- Closes the top of the control bay at the left end of a stocker.
- Datum: the bay's front left corner, seen from above; x runs right, y to the back.
- The cabinet is 900 mm deep. A second roof begins at x = 892 mm; leave a 4 mm seam.
- Four posts, 50 x 50 mm with 4 mm corner radii, rise 2 mm above the rails and carry lifting eyes. Their middles are at x = 25 and 890, y = 25 and 875 mm.
- Steel rails join the posts on all four sides, with their tops level. The front one is 30 mm wide, the others 50, and their walls are at least 4 mm thick.
- Holes in the welded frame can stray by 0.6 mm.
- Load: own weight.
- It goes on from above, in a clean room.
- 24 pieces yearly.

Rails support this roof along all four edges, so it can stay a flat sheet without folds. It is 2 mm DC01, 888 x 900 mm, cut by laser and powder-coated, and weighs about 12 kg. Its top is level with the posts, which rise 2 mm above the rails.

The posts have to pass, because the lifting eyes sit on them. The two left corners are therefore notched 51 x 51 mm. On the right the seam runs over the posts, so the notches there are only 24 mm wide. Each leaves 1 mm to the post, and its 2 mm inner radius stays clear of the post's 4 mm corner.

Four M4 button screws hold the sheet, at x = 189 and 699 mm, 15 mm from the front and back edges. In front that is the middle of the 30 mm rail. The holes are 5.2 mm, to take up the 0.6 mm by which the frame's threads can stray.

CAD program (OpenSCAD, mm):

```openscad
// Bay roof. x = 0 is the cabinet's right side and z = 0 the floor; the bay's front left corner lies at x = -2755, y = 0.

$fn = 96;

WIDTH = 2755;
DEPTH = 900;
HEIGHT = 3445;
TUBE = 50;
PLATE = 2;
SEAM = 4;
ROOF = HEIGHT - PLATE;
BAY_POST = -1890;  // left face of the posts between control bay and stocker
SKIN_HOLE = 5.2;  // for M4 in large sheets, whose holes stray by 0.6 from those of a welded frame
GAP = SEAM / 2;
BACK_SEAM = BAY_POST + TUBE / 2;
BACK_X = [-WIDTH, BACK_SEAM - GAP];
BAY_MIDDLE = (BACK_X[0] + BACK_X[1]) / 2;
BAY_SCREW_X = [BAY_MIDDLE - 255, BAY_MIDDLE + 255];
POSTS = [for (x = [-WIDTH, BAY_POST], y = [0, DEPTH - TUBE]) [x + TUBE / 2, y + TUBE / 2]];
eps = 0.01;

module oblong(size, radius) {
    offset(r = radius)
        square(size - 2 * radius, center = true);
}

module roof_sheet(x0, x1) {
    difference() {
        translate([x0, 0])
            square([x1 - x0, DEPTH]);
        for (post = POSTS)
            translate(post)
                oblong(TUBE + 2, 2);
    }
}

difference() {
    translate([0, 0, ROOF])
        linear_extrude(PLATE)
            roof_sheet(BACK_X[0], BACK_X[1]);

    for (x = BAY_SCREW_X, y = [15, DEPTH - 15])
        translate([x, y, ROOF - eps])
            cylinder(d = SKIN_HOLE, h = PLATE + 2 * eps);
}
```
